- Rear link of a robot leg's parallelogram, through which the knee servo swings the leg. Two work side by side in each stage; 80 a year.
- Datum: the pivot at the far end from the knee; x runs to the knee pivot at 135 mm.
- Both pivots use 13 mm bearings with 15 mm flanges on the outer face.
- The servo's roller works in a hardened track, 33.5 × 12 × 3 mm with round ends, centred at x = 108.25.
- A cross frame takes M3 screws at x = 22 and 42, and 4 mm fitted shoulder screws at x = 62 and 82. The fitted pair carries 8 N m of twist.
- A 16 mm round buffer must meet the edge at x = 40 when its centre is 16 mm from the bar's centreline. It pushes with about 460 N when the leg folds without power.
- Roller force: up to 537 N, 20.8 mm from the knee pivot.

Six bores and a track seat have to agree in position, so I mill the bar from 2 mm 6061-T6 sheet and finish all the seats in the same set-up.

- The buffer fixes the plain width: 16 − 8 = 8 mm from centreline to edge, so 16 mm.
- Round eyes of 20 mm hold the 13.03 mm bearing seats. At the knee end the 20 mm width continues past the track, which leaves 3.9 mm on each side of its 12.2 mm seat. Radii of 4 mm blend the two widths.
- The buffer bends the bar most: 460 N × 40 mm × 95/135 = 12.9 N m. The plain width, less a screw hole, has 85 mm³ and bears about 153 MPa, a little over half of this alloy's yield.
- At the roller the moment is 537 N × 20.8 mm × 114/135 = 9.4 N m. The slotted section has (20³ − 12.2³) × 2 / (12 × 10) = 103 mm³, so it bears 91 MPa.
- The shoulder screws sit in 4.02 mm reamed holes. Being 20 mm apart, they carry the 8 N m as 400 N each, in shear and without slip. The other two holes are 3.2 mm.

The part in CadQuery (millimetres):

```python
"""Drive bar."""

import cadquery as cq

SHEET = 2  # the bar's thickness
CLOSE_M3 = 3.2
BEARING_D = 13
BEARING_SEAT = BEARING_D + 0.03  # for retaining compound
CRANK_R = 16
SLOT_OVERRUN = 0.5
LINER_W = 12
LINER_SEAT = LINER_W + 0.2
LINK = 135
BAR_W, BAR_EYE, BAR_BLEND = 16, 20, 4
PITCH_OFFSET = 21  # from the knee pivot to the servo's axis
PITCH_SLOT_END = 16  # from the pivot: the roller would meet it at 49 degrees
PITCH_SLOT_L = PITCH_OFFSET + CRANK_R + SLOT_OVERRUN - PITCH_SLOT_END
PITCH_SLOT_AT = PITCH_SLOT_END + PITCH_SLOT_L / 2
LADDER_AT = 52
LADDER_SCREWS = (-30, -10, 10, 30)
SHOULDER_D = 4
SHOULDER_SEAT = SHOULDER_D + 0.02

WIDE_L = PITCH_SLOT_END + PITCH_SLOT_L

eye = cq.Workplane("XY").circle(BAR_EYE / 2).extrude(SHEET)
wide_end = (
    cq.Workplane("XY")
    .center(LINK - WIDE_L / 2, 0)
    .slot2D(WIDE_L + BAR_EYE, BAR_EYE)
    .extrude(SHEET)
)

bar = (
    cq.Workplane("XY")
    .center(LINK / 2, 0)
    .rect(LINK, BAR_W)
    .extrude(SHEET)
    .union(eye)
    .union(wide_end)
    .edges("|Z")
    .filter(lambda e: abs(abs(e.Center().y) - BAR_W / 2) < 0.01)
    .fillet(BAR_BLEND)
)

result = (
    bar.faces(">Z")
    .workplane(origin=(0, 0, 0))
    .pushPoints([(0, 0), (LINK, 0)])
    .hole(BEARING_SEAT)
    .pushPoints([(LADDER_AT + x, 0) for x in LADDER_SCREWS[:2]])
    .hole(CLOSE_M3)
    .pushPoints([(LADDER_AT + x, 0) for x in LADDER_SCREWS[2:]])
    .hole(SHOULDER_SEAT)
    .pushPoints([(LINK - PITCH_SLOT_AT, 0)])
    .slot2D(PITCH_SLOT_L + LINER_SEAT, LINER_SEAT)
    .cutThruAll()
)
```
